A servo reads its output angle from a potentiometer, and any slack between the two shafts shows up as steering error. This insert joins them. It sits in a pocket in the lower end of the hardened steel output shaft: 4.4 mm across with two flats 3.2 apart, and 2.2 deep. From the pocket's mouth the potentiometer's brass tang reaches 1.9 mm in; it is 2.5 mm wide and 1.3 thick, with rounded edges. The tang is pushed in by hand at assembly, and must not need a force that harms the potentiometer. The insert turns through 180 degrees at most and passes only the potentiometer's own friction, in a warm, greasy space. One is needed in each of 20,000 servos a year.

No play is allowed on either side of the insert, yet the tang's thickness will vary. A plain slot would be loose on one tang and too tight on the next. Four small ribs solve this. They are moulded 1.22 mm apart across the slot, and the press into the pocket closes that by about 0.06 mm, to 1.16, so a 1.3 mm tang crushes each by about 0.07 mm.

The slot itself is 2.7 x 1.5 mm and clears the tang. The ribs taper in over 0.7 mm and then run right through to the far end, so the tang starts easily and the mould's core draws out along them. A 0.3 mm chamfer round the slot's mouth guides it further.

Outside, the insert is 0.06 mm larger than the pocket both across the round and across the flats. It is pressed in, and the flats carry the turning. A 0.3 mm chamfer leads its inner end. Acetal is springy and slippery enough for both fits, and the walls are an even 0.88 mm.

CAD program (CadQuery, mm):

```python
"""Potentiometer drive. Grips the potentiometer's tang without play, by four crush ribs that run right through; the tang enters at z = 0."""

import math

import cadquery as cq

LIP_LEAD = 0.3
POT_TANG_W = 1.3
DRIVE_D, DRIVE_FLATS, DRIVE_H = 4.4, 3.2, 2.2
DRIVE_WALL, DRIVE_TIGHT = 0.85, 0.06
CRUSH_RIB_R, CRUSH_RIB_PITCH, CRUSH, CRUSH_LEAD = 0.3, 1.4, 0.04, 0.7


def turned(profile):
    """A solid of revolution about Z from (radius, z) corners."""
    return cq.Workplane("XZ").polyline(profile).close().revolve(360, (0, 0, 0), (0, 1, 0))


def flatted(d, flats):
    """A circle with two flats, so far apart across Y."""
    r, y = d / 2, flats / 2
    x = math.sqrt(r**2 - y**2)
    return (
        cq.Workplane("XY")
        .moveTo(-x, -y)
        .lineTo(x, -y)
        .threePointArc((r, 0), (x, y))
        .lineTo(-x, y)
        .threePointArc((-r, 0), (-x, -y))
        .close()
    )


rib_y = POT_TANG_W / 2 - CRUSH + CRUSH_RIB_R
slot_d, slot_flats = DRIVE_D - 2 * DRIVE_WALL, DRIVE_FLATS - 2 * DRIVE_WALL

drive = (
    flatted(DRIVE_D + DRIVE_TIGHT, DRIVE_FLATS + DRIVE_TIGHT)
    .extrude(DRIVE_H)
    .faces(">Z")
    .edges()
    .chamfer(LIP_LEAD)
    .cut(flatted(slot_d, slot_flats).extrude(DRIVE_H))
)
slot_mouth = drive.faces("<Z").val().innerWires()[0]
drive = drive.newObject(slot_mouth.Edges()).chamfer(LIP_LEAD)

rib = turned([(0, 0), (CRUSH_RIB_R / 3, 0), (CRUSH_RIB_R, CRUSH_LEAD), (CRUSH_RIB_R, DRIVE_H - LIP_LEAD), (0, DRIVE_H - LIP_LEAD)]).val()
ribs = (
    cq.Workplane("XY", origin=(0, 0, LIP_LEAD))
    .rarray(CRUSH_RIB_PITCH, 2 * rib_y, 2, 2)
    .eachpoint(lambda loc: rib.moved(loc), True)
)

result = drive.union(ribs)
```
